Compressed air reaches a duct robot through a 10 mm lead and must be passed on to an 8 mm feed line. This part makes the connection on the robot's lid. Datum: its middle, at lid level; x points to the robot's right.

- Lead: a G1/4 fitting facing right, thread 7 mm long, hexagon 17 mm across flats.
- Feed: a G1/8 elbow standing on top, thread 6 mm long, free to be turned toward its line.
- Lid: M4 threads, 7 mm deep, at x 0, y ±13 mm. Two 3 mm dowels stand 4 mm up at x 10, y ±13 mm.
- Pressure 12 bar in use, 17 bar in test.
- The passage must not throttle the feed line's 6 mm bore.
- 60 a year; no casting patterns.

Two ports at right angles need only two drillings that meet, so a milled 6061 block of 30 x 38 x 23 mm does the job with no plugs or welds.

The G1/4 axis lies 10.5 mm above the lid. The fitting's hexagon measures 19.6 mm over its corners, so it turns with 0.7 mm to spare. This port is drilled 11.8 mm wide and 23 mm deep; the G1/8 port comes down from the top, 3 mm left of the middle, into that bore. Both passages are wider than the line's 6 mm.

The two M4 screws stand either side of the bore. Their heads are sunk 13 mm, which leaves a 10 mm foot for ordinary 16 mm screws and 3.1 mm of wall between counterbore and air way.

Two 3.1 mm blind holes slip over the dowels, which take the twist when the elbow is tightened. The lead's fitting twists the block about a level axis, and there the two screws hold it down.

The model, in FreeCAD:

```python
"""Air inlet."""

import FreeCAD as App
import Part
from FreeCAD import Vector

TAP_DRILL = {2: 1.6, 3: 2.5, 4: 3.3, 5: 4.2, 6: 5, 7: 6, 9.73: 8.8, 12: 11, 13.16: 11.8}
CLEAR = {2: 2.2, 3: 3.4, 4: 4.5, 5: 5.5}
COUNTERBORE = {3: 6, 4: 8, 5: 9.5}
G18, G14 = 9.73, 13.16  # ISO 228 pipe threads G1/8 and G1/4
DRILL_POINT = 0.3  # length of a 118 degree point, in diameters
LOCATOR_SLIP = 3.1
FOOT_T = 10
FOOT_DOWEL_PROUD = 4  # the dowels are pressed into the lid
FOOT_DOWEL_DEPTH = FOOT_DOWEL_PROUD + 0.5
INLET_W = 30
INLET_L = 38
INLET_H = 23
INLET_AXIS = 10.5
INLET_CORNER = 2
INLET_SCREWS, INLET_TAP, INLET_DRILL, FEED_PORT_X, PORT_TAP = [(0, -13), (0, 13)], 10, 23, -3, 7.5
INLET_DOWELS = [(10, -13), (10, 13)]


def drilled(d, depth):
    """A blind hole down from z = 0, with the drill's point."""
    point = DRILL_POINT * d
    hole = Part.makeCylinder(d / 2, depth, Vector(0, 0, -depth))
    tip = Part.makeCone(0, d / 2, point, Vector(0, 0, -depth - point))
    return hole.fuse(tip)


def tapped(d, depth, drill):
    """A tapped hole down from z = 0: the thread at its major diameter, and the tap drill beyond it."""
    thread = Part.makeCylinder(d / 2, depth, Vector(0, 0, -depth))
    return drilled(TAP_DRILL[d], drill).fuse(thread).removeSplitter()


inlet = Part.makeBox(INLET_W, INLET_L, INLET_H, Vector(-INLET_W / 2, -INLET_L / 2, 0))
corners = [e for e in inlet.Edges if abs(e.BoundBox.ZLength - INLET_H) < 0.01]
inlet = inlet.makeFillet(INLET_CORNER, corners)

for x, y in INLET_SCREWS:
    inlet = inlet.cut(Part.makeCylinder(CLEAR[4] / 2, INLET_H, Vector(x, y, 0)))
    inlet = inlet.cut(Part.makeCylinder(COUNTERBORE[4] / 2, INLET_H - FOOT_T, Vector(x, y, FOOT_T)))

port = tapped(G14, INLET_TAP, INLET_DRILL)
port.Placement = App.Placement(Vector(INLET_W / 2, 0, INLET_AXIS), App.Rotation(Vector(0, 1, 0), 90))
inlet = inlet.cut(port)

feed = tapped(G18, PORT_TAP, INLET_H - INLET_AXIS)
inlet = inlet.cut(feed.translated(Vector(FEED_PORT_X, 0, INLET_H)))

for x, y in INLET_DOWELS:
    dowel = drilled(LOCATOR_SLIP, FOOT_DOWEL_DEPTH)
    dowel.Placement = App.Placement(Vector(x, y, 0), App.Rotation(Vector(1, 0, 0), 180))
    inlet = inlet.cut(dowel)

result = inlet.removeSplitter()
Part.show(result)
```
